Two stop blocks set the swing of a small rotary actuator. This housing ring holds them. Datum: its front face, z rearward.
- Front: seats on a 34 mm body with notches 5.4 wide and 3.8 deep on a 29 circle. M3 × 25 screws, heads 4.5 × 3, pass at 30°, 150° and 270° and need 8.5 of engagement from the notch floors.
- Rear, at z = 16.5: a cover with similar lugs and M2.5 screws at 90°, 210° and 330°, tips 8.7 deep.
- Inside, a lever turns: radius 11.0 up to z = 9.7, then 4.2.
- Blocks, 3 high, must have their rear faces at z = 10.2. Each has a tongue 3.15 wide, 1.3 high and 40° long between the centres of its round ends, at radius 7.75, and must slide 90° about 0° or 180°.
- Each is locked by an M3 screw at 1.1 N·m, through a plate of outer radius 10.6 behind.
- Stop force 54 N at radius 7.9.
- 20,000 a year.

The ring is full of slots, lugs and pockets that all open forward or rearward, so it suits a die casting in A380. I face it, drill and tap it, and nickel-plate it.

A web 1.8 thick at z = 10.2 carries the blocks. It has two slots, 3.3 wide and 134° long, measured in the same way, which let a 40° tongue travel about 95°. The web is thicker than the tongue's 1.3, so the locking screw squeezes the web and not the block. Bridges of about 2.8 mm join the inner rail to the rest. That rail is only 1.55 wide, because the lever's hub needs a 9.1 hole. It is the weak place when a block is locked.

Three front lugs enter notches in the body and set the ring's angle. Six notches in the rear face sink the M3 heads and receive the cover's lugs. Between the screws, scallops from the front bring the thick rim down to about 2 mm.

CAD program (build123d, mm):

```python
"""Stopper ring."""

from math import cos, radians, sin, tan
from build123d import *

BODY_R = 17
BODY_DRAFT = 0.7  # the cast outsides taper a little
POCKET_DRAFT = 2
FILLET = 0.5
BOLT_R = 14.5  # three M3 and three M2.5 screws on a 29 circle
BODY_SCREW_ANGLES = (90, 210, 330)
RING_SCREW_ANGLES = (30, 150, 270)
BOLT_ANGLES = tuple(sorted(BODY_SCREW_ANGLES + RING_SCREW_ANGLES))
M2_5 = 2.5
M3_CLEAR = 3.2
NOTCH_W, NOTCH_H = 5.4, 3.8
LUG_PLAY = 0.15
RING_L = 16.5
WEB_Z, WEB_T = 10.2, 1.8
WEB_TOP = WEB_Z + WEB_T
RING_BORE_R, RING_RECESS_R, WEB_HOLE_R = 11.4, 10.7, 4.55
SLOT_R, SLOT_W, SLOT_ARC = 7.75, 3.3, 134
SCALLOP_R, SCALLOP_AT, SCALLOP_H = 3.8, 11, 7.5
COVER_THREAD_L, COVER_DRILL, COVER_DRILL_L = 6, 2.05, 7.5


def slope(height, angle):
    """How far a face that leans by the angle moves over the height."""
    return height * tan(radians(angle))


def polar(radius, angle):
    return radius * cos(radians(angle)), radius * sin(radians(angle))


def bolt_circle(angles, z=0):
    return [Location((*polar(BOLT_R, a), z), a) for a in angles]


def profile(*points):
    """A half section in radius and height, to be revolved about z. A third number rounds that corner."""
    with BuildSketch(Plane.XZ) as sketch:
        Polygon(*[point[:2] for point in points], align=None)
        for r, z, corner in [point for point in points if len(point) == 3]:
            fillet(sketch.vertices().sort_by_distance((r, z, 0))[0], corner)
    return sketch.sketch


def drafted(outline, z_from, z_to, angle):
    """A prism that has the outline at z_from and narrows toward z_to."""
    up = 1 if z_to > z_from else -1
    with BuildPart() as prism:
        extrude(outline, abs(z_to - z_from), dir=(0, 0, up))
        draft(prism.faces().filter_by(lambda f: abs(f.normal_at().Z) < 0.1), Plane.XY, up * angle)
    return prism.part.moved(Pos(0, 0, z_from))


def keyway(width):
    """A U that closes round a bolt and opens outward, along x."""
    with BuildSketch() as sketch:
        SlotCenterPoint((3, 0), (0, 0), width)
    return sketch.sketch


def notches(z_face):
    """The six screw notches that open toward a rear face."""
    with BuildPart() as cutter:
        with Locations(*bolt_circle(BOLT_ANGLES)):
            add(drafted(keyway(NOTCH_W + 2 * slope(1, POCKET_DRAFT)), z_face + 1, z_face - NOTCH_H, POCKET_DRAFT))
    return cutter.part


def lugs(angles, radius, height):
    """Three lugs below z = 0 that fill notches and end flush with the outside."""
    with BuildPart() as three:
        with Locations(*bolt_circle(angles)):
            add(drafted(keyway(NOTCH_W - 2 * LUG_PLAY), 0, -height, POCKET_DRAFT))
        revolve(profile((0, 0), (radius, 0), (radius - slope(height, BODY_DRAFT), -height), (0, -height)), Axis.Z, mode=Mode.INTERSECT)
    return three.part


def ring_recess():
    """The room behind the web, for the block retainers and their screws."""
    with BuildPart() as cutter:
        revolve(profile((0, WEB_TOP), (RING_RECESS_R, WEB_TOP), (RING_RECESS_R + slope(RING_L + 1 - WEB_TOP, POCKET_DRAFT), RING_L + 1), (0, RING_L + 1)), Axis.Z)
    return cutter.part


def ring_blank():
    """The stopper ring before its holes are drilled."""
    front_r = BODY_R - slope(RING_L, BODY_DRAFT)
    with BuildPart() as ring:
        revolve(profile((RING_BORE_R + slope(WEB_Z, POCKET_DRAFT), 0), (front_r, 0), (BODY_R, RING_L), (WEB_HOLE_R, RING_L), (WEB_HOLE_R, WEB_Z), (RING_BORE_R, WEB_Z)), Axis.Z)
        fillet(ring.edges().filter_by(GeomType.CIRCLE).filter_by(lambda e: abs(e.radius - RING_BORE_R) < 0.01), FILLET)
        add(ring_recess(), mode=Mode.SUBTRACT)
        add(lugs(RING_SCREW_ANGLES, front_r, NOTCH_H - LUG_PLAY))
        add(notches(RING_L), mode=Mode.SUBTRACT)
        with PolarLocations(SCALLOP_AT, len(BOLT_ANGLES)):
            Cone(SCALLOP_R, SCALLOP_R - slope(SCALLOP_H, 3), SCALLOP_H, align=(Align.CENTER, Align.CENTER, Align.MIN), mode=Mode.SUBTRACT)
        with BuildSketch(Plane.XY.offset(WEB_Z)):
            for middle in (0, 180):
                with BuildLine(mode=Mode.PRIVATE):
                    path = CenterArc((0, 0), SLOT_R, middle - SLOT_ARC / 2, SLOT_ARC)
                SlotArc(path, SLOT_W)
        extrude(amount=WEB_T, dir=(0, 0, 1), mode=Mode.SUBTRACT)
    return ring.part


with BuildPart() as ring:
    add(ring_blank())
    with Locations(*bolt_circle(RING_SCREW_ANGLES)):
        Hole(M3_CLEAR / 2)
    with Locations(*bolt_circle(BODY_SCREW_ANGLES, RING_L - NOTCH_H)):
        Hole(M2_5 / 2, COVER_THREAD_L)
        Hole(COVER_DRILL / 2, COVER_DRILL_L)

result = ring.part
```
